The hub joins an alternator's stator plate to its fixed 30 mm shaft and passes 83 N m of braking torque. Take heights from the stator's middle, up positive.

On the shaft, a collar faces down at 7.5 mm and a circlip supports the hub at -15 mm. An 8 mm wide key, 20 mm long and centred at -3.5 mm, stands out to 18 mm from the axis.

The plate is 13.5 mm thick, with a 44.8 mm bore. Six metal sleeves, 8.5 mm across, run through it on a 58 mm circle, one of them in line with the key. M5 x 25 screws come down through them from a 4 mm ring on top and must find their threads in the hub.

When the housing lifts, a ring of 42 to 46 mm diameter strikes the hub's underside. Turning parts come up to -19 mm at 31 to 34 mm radius. We build 3,000 a year.

A round part with a flange and a keyway is turned from bar and broached. Aluminium 6061-T6 is strong enough: 83 N m at 16 mm radius is 5.2 kN on the key's straight flank, 12 x 3.2 mm, or about 135 MPa against a yield of about 275.

The hub fills the space from circlip to collar, 22.5 mm, so it can't move along the shaft. Its 72 mm flange is 8.25 mm thick and covers the whole end of each sleeve. Six M5 threads go right through it, and the screws engage 7.5 mm. The flat underside also meets the stop and stays 4 mm clear of the turning parts.

A 44 mm sleeve centres the plate with 0.8 mm play and ends 0.75 mm above it, inside the clamping ring. The 8 mm keyway runs the full length, as broaching needs, and leaves at least 3.3 mm of wall above it. A 0.5 mm chamfer in the bore clears the collar's corner.

The model, in build123d:

```python
"""Stator hub."""

from build123d import *

BEARING_W = 16
SEAT_Z = 37
CLIP_T = 1.5
SHIM_T = 1
WAVE_H = 2
STOP_T = 1.5
BEARING_Z = SEAT_Z - BEARING_W
FOOT_Z = -BEARING_Z + STOP_T + WAVE_H + SHIM_T + CLIP_T  # the stator hub stands on the circlip
COIL_H = 9.5
RESIN = 2
STATOR_Z = COIL_H / 2 + RESIN
FLANGE_R = 36
SLEEVE_R = 22
CLAMP_R = 29
CLAMP_SCREWS = 6
SHAFT_R = 15
HUB_BORE_R = SHAFT_R + 0.015  # 30 F7
COLLAR_Z = 7.5
KEY_W = 8
KEY_ROOF = 18.3


def turned(*points):
    """A solid of revolution from (radius, height) corners."""
    with BuildPart(mode=Mode.PRIVATE) as solid:
        with BuildSketch(Plane.XZ):
            Polygon(*points, align=None)
        revolve()
    return solid.part


with BuildPart() as hub:
    add(turned((HUB_BORE_R, FOOT_Z), (FLANGE_R, FOOT_Z), (FLANGE_R, -STATOR_Z), (SLEEVE_R, -STATOR_Z),
               (SLEEVE_R, COLLAR_Z), (HUB_BORE_R + 0.5, COLLAR_Z), (HUB_BORE_R, COLLAR_Z - 0.5)))
    Box(KEY_ROOF, KEY_W, -2 * FOOT_Z, align=(Align.MIN, Align.CENTER, Align.CENTER), mode=Mode.SUBTRACT)
    with PolarLocations(CLAMP_R, CLAMP_SCREWS):
        Hole(5 / 2)  # M5

result = hub.part
```
